A box terminal in a 250 A switch clamps one stranded copper cable of 35 to 150 mm², 8 to 16 mm across, onto a copper tongue 3 mm thick and 26 mm wide, and this frame closes the force between tongue and screw. Measured from the tongue's underside, it hangs in a plastic pocket 38.6 x 24.6 mm at its foot, with 8 mm free below and 54.4 mm above; a 4 mm thick pad, 26 x 24 mm, travels inside it under an M10 x 1.5 screw tightened to 15 N m, or about 7.5 kN. The alternating current runs through its opening, the mass of the switch is limited, and 180,000 a year are needed.

A steel frame would be a magnetic ring round the current and would heat up, and at this size it would weigh 185 g against 64 g. Aluminium 6061-T6 avoids both. The shape is constant along the cable, so I saw 24 mm slices from a hollow extrusion, then drill, tap and tin them.

The window is 27 x 25 mm. Tongue and pad fill its width, so no strand escapes, and 25 - 3 - 4 leaves 18 mm for a 16 mm cable.

The head is 15 mm thick to give the thread length in soft metal. The side walls, 5.5 mm thick, carry 7,500 / (2 x 5.5 x 24) = 28 MPa. The foot is 7.5 mm thick: with the smallest cable it reaches about 237 MPa as a freely supported beam, just under yield, and the stiff corners relieve it.

The model, in CadQuery:

```python
"""Terminal frame. A slice of an aluminium profile, which makes no magnetic ring round the phase."""

import cadquery as cq

ROUND = 1
FRAME_L = 24
FRAME_W = 27
FRAME_H = 25
FRAME_R = 0.5
FRAME_SIDE, FRAME_FOOT, FRAME_HEAD, FRAME_CHAMFER = 5.5, 7.5, 15, 10
THREAD_D = 10


def frame_section():
    """The tongue and the pad fill the window's width, so that no strand gets past them."""
    window = (
        cq.Workplane("XY")
        .box(FRAME_W, FRAME_L, FRAME_H, centered=(True, True, False))
        .edges("|Y")
        .fillet(FRAME_R)
    )
    return (
        cq.Workplane("XY", origin=(0, 0, -FRAME_FOOT))
        .box(
            FRAME_W + 2 * FRAME_SIDE,
            FRAME_L,
            FRAME_FOOT + FRAME_H + FRAME_HEAD,
            centered=(True, True, False),
        )
        .faces(">Z")
        .edges("|Y")
        .chamfer(FRAME_CHAMFER)
        .edges("|Y")
        .fillet(ROUND)
        .cut(window)
    )


frame = (
    frame_section()
    .faces(">Z")
    .workplane(origin=(0, 0, FRAME_H + FRAME_HEAD))
    .hole(THREAD_D, FRAME_HEAD)
)

result = frame
```
